The lower end of a planting auger needs a tip that centres it in dry gravel and cuts the middle of the hole, where its two main cutters don't reach: they start 19 mm from the axis. It fits an S235 steel pipe of 33.7 mm outside and 27.3 mm inside diameter, with a 6 mm cross hole 12 mm above the pipe's end, and must come off on site with hand tools. Thrust is 500 N, a stone can push the tip sideways with 200 N, the drive's full peak of 120 N m can fall on it if it alone catches, and 20 are needed a year.

Gravel wears edges, so the tip is a separate spade bit in 42CrMo4 with a hardened blade. It is turned from bar, milled flat on both sides and cross-drilled. The two edges are ground after hardening.

The blade is 56 mm wide. It cuts to a 28 mm radius and overlaps the main cutters by 9 mm, so no core is left. The edges stand at right angles to each other, each with 45° relief, and the tip reaches 65 mm below the pipe.

The blade is 8 mm thick. Where it leaves the 33.7 mm neck, 120 N m twists it to about 120,000 / (0.28 × 33.7 × 8²) = 200 MPa. A 3 mm fillet eases that corner.

A 26.3 mm plug, 28 mm long, enters the pipe, and the shoulder takes the thrust. A 6 mm spring pin carries torque: 120 / 0.0273 = 4.4 kN on each side, 229 MPa on the pipe's wall, just under its yield of 235. A hammer and punch remove it.

The model, in build123d:

```python
"""Pilot point."""

import math
from build123d import *

X = Vector(1, 0, 0)
Z = Vector(0, 0, 1)
CUT = Mode.SUBTRACT
TWICE = [Location(), Rot(0, 0, 180)]  # rear and front, or right and left


def sin(degrees):
    return math.sin(math.radians(degrees))


def cos(degrees):
    return math.cos(math.radians(degrees))


SHAFT_D = 33.7
SHAFT_PLUG_D = 26.3
POINT_L = 65
POINT_PLUG = 28
POINT_PIN_Z = 12
POINT_PIN = 6
BLADE_W, BLADE_T, BLADE_NECK, BLADE_SHOULDER, BLADE_FILLET = 56, 8, -14, -26, 3
BLADE_APEX, BLADE_BEVEL, BLADE_BLANK_TIP = -70.5, 45, 16  # its two edges stand at right angles and would meet at the apex


def outline(points, plane=Plane.XY, edge=fillet):
    """A polygon; a third number rounds (or chamfers) that corner."""
    with BuildSketch() as flat:
        with BuildLine():
            Polyline(*[p[:2] for p in points], close=True)
        make_face()
        for p in points:
            if len(p) > 2:
                edge(flat.vertices().sort_by_distance((p[0], p[1], 0))[0], p[2])
    return plane * flat.sketch


def turned(*rows, mode=Mode.ADD):
    """Revolves a section about z. Rows: diameter, z and, if it has one, the corner's chamfer."""
    revolve(outline([(row[0] / 2, *row[1:]) for row in rows], Plane.XZ, chamfer), Axis.Z, mode=mode)


def holes(d, points, plane=Plane.XY, depth=40):
    """Round holes through a wall that lies about the plane."""
    with Locations(*[plane.location * Pos(*p) for p in points]):
        Cylinder(d / 2, depth, mode=CUT)


def point_blank():
    corner = -POINT_L + (BLADE_W - BLADE_BLANK_TIP) / 2
    with BuildPart() as blank:
        turned((0, POINT_PLUG), (SHAFT_PLUG_D, POINT_PLUG, 1), (SHAFT_PLUG_D, 0, 0.4), (SHAFT_D, 0), (SHAFT_D, BLADE_NECK), (BLADE_W, BLADE_SHOULDER), (BLADE_W, corner),
               (BLADE_BLANK_TIP, -POINT_L), (0, -POINT_L))
    return blank.part


face = BLADE_T / 2
flat = outline([(face, BLADE_APEX), (BLADE_W, BLADE_APEX), (BLADE_W, BLADE_NECK), (face, BLADE_NECK, BLADE_FILLET)], Plane.YZ)
across = Plane((0, -face, BLADE_APEX), x_dir=Z - X, z_dir=X + Z)
relief = outline([(0, 0), (BLADE_T * cos(BLADE_BEVEL) / sin(BLADE_BEVEL), -BLADE_T), (-BLADE_T, -BLADE_T), (-BLADE_T, 0)], across)
with BuildPart() as point:
    add(point_blank())
    for turn in TWICE:
        extrude(turn * flat, BLADE_W, both=True, mode=CUT)
        extrude(turn * relief, BLADE_W, both=True, mode=CUT)
    holes(POINT_PIN, [(0, POINT_PIN_Z)], Plane.YZ)

result = point.part
```
